A child's thumb presses this round key on the handle of a toy's remote to start a dance. All heights are above the circuit board. The switch under it has a 3.5 mm button whose top stands at 4.3; it moves 0.25 mm, needs 1.6 N and springs back by itself. The key works in a round opening of 8.9 mm, in a collar whose lower face lies at 7.0, and the handle's surface is at 9.8 over the key's middle. The surface slopes there: it rises from about 9.3 at the opening's edge toward the handle's end to about 11.1 at the edge toward the remote's nose. It is dropped in from inside before the board is fitted, and must not come out through the opening. One is needed for each of 100,000 remotes a year.

The switch brings its own spring, so the key need only be a rigid cap, moulded in ABS. It is 8.5 mm across at its foot, 0.2 mm clear of the opening all round, and its top stands at 11.0: 1.2 mm above the handle at the key's middle, and still about 1 mm when pressed. Toward the nose the key is about level with the sloping handle, and on the other side it stands about 1.7 mm proud, so the thumb finds it by its middle and that side.

A flange of 10.3 mm catches behind the collar. It stops 0.4 mm below the collar's face, so the key always rests on the switch and never jams between the two.

The cap is hollow, with a 1.3 mm side and a 1.5 mm top, to avoid sink marks. A 2.4 mm post in its middle reaches down to the button. A solid post would be thicker than the top, and a sink mark would be likely over it, in the middle of the key's face. So the post has a 1.2 mm core hole from below, up to the underside of the top at 9.5; that leaves it a wall of 0.6 mm at the button and, with the draft, 0.7 mm at the top. The upper edge is rounded by 0.7 mm for the thumb.

CAD program (build123d, mm):

```python
"""Dance key. The circuit board's upper face, from which the brief measures heights, is at z = 27.2 here."""

import math
from build123d import *

RIB = 1.3
DRAFT = 0.6  # degrees, on ribs, bosses and bores
BOARD = 1.2
CASE_WALL = 1.5
KEY_FLANGE = (0.9, 1.1)
KEY_PLAY = 0.4
DANCE_KEY_D = 8.5
DANCE_KEY_Z = (34.2, 38.2)
REMOTE_BOARD_Z = 26
TACT_HEIGHT = 4.3


def slope(degrees):
    return math.tan(math.radians(degrees))


def rod(start, end, d, draft=0):
    """A round bar of diameter d at start, which widens toward end by the draft."""
    way = Vector(end) - Vector(start)
    plane = Plane(start, z_dir=way)
    if draft:
        return Solid.make_cone(d / 2, d / 2 + way.length * slope(draft), way.length, plane)
    return Solid.make_cylinder(d / 2, way.length, plane)


def drawn(outline, plane, length, angle=DRAFT):
    """An outline drawn from a plane along its normal, narrowing by the draft."""
    with BuildPart() as prism:
        with BuildSketch(plane):
            add(outline)
        extrude(amount=length, dir=plane.z_dir)
        draft([face for face in prism.faces() if abs(face.normal_at().dot(plane.z_dir)) < 0.1], plane, angle)
    return prism.part


def dance_key_outline(grow=0):
    with BuildSketch() as outline:
        Circle(DANCE_KEY_D / 2 + grow)
    return outline.sketch


BUTTON_TOP = REMOTE_BOARD_Z + BOARD + TACT_HEIGHT


def key(outline, post, roof, top):
    """A hollow cap with a flange under the roof, and a post down to its switch."""
    foot = roof - KEY_PLAY - KEY_FLANGE[1]
    with BuildPart() as cap:
        add(drawn(outline(), Plane.XY.offset(foot), top - foot, 1))
        fillet(cap.edges().group_by(Axis.Z)[-1], 0.7)
        with BuildSketch(Plane.XY.offset(foot)):
            add(outline(KEY_FLANGE[0]))
        extrude(amount=KEY_FLANGE[1])
        add(drawn(outline(-RIB), Plane.XY.offset(foot), top - foot - CASE_WALL, 1), mode=Mode.SUBTRACT)
        add(rod((*post, BUTTON_TOP), (*post, top - 1), 2.4, DRAFT))
        add(rod((*post, BUTTON_TOP), (*post, top - CASE_WALL), 1.2, -DRAFT), mode=Mode.SUBTRACT)  # cored, so that the face doesn't sink over the post
    return cap.part


result = key(dance_key_outline, (0, 0), *DANCE_KEY_Z)
```
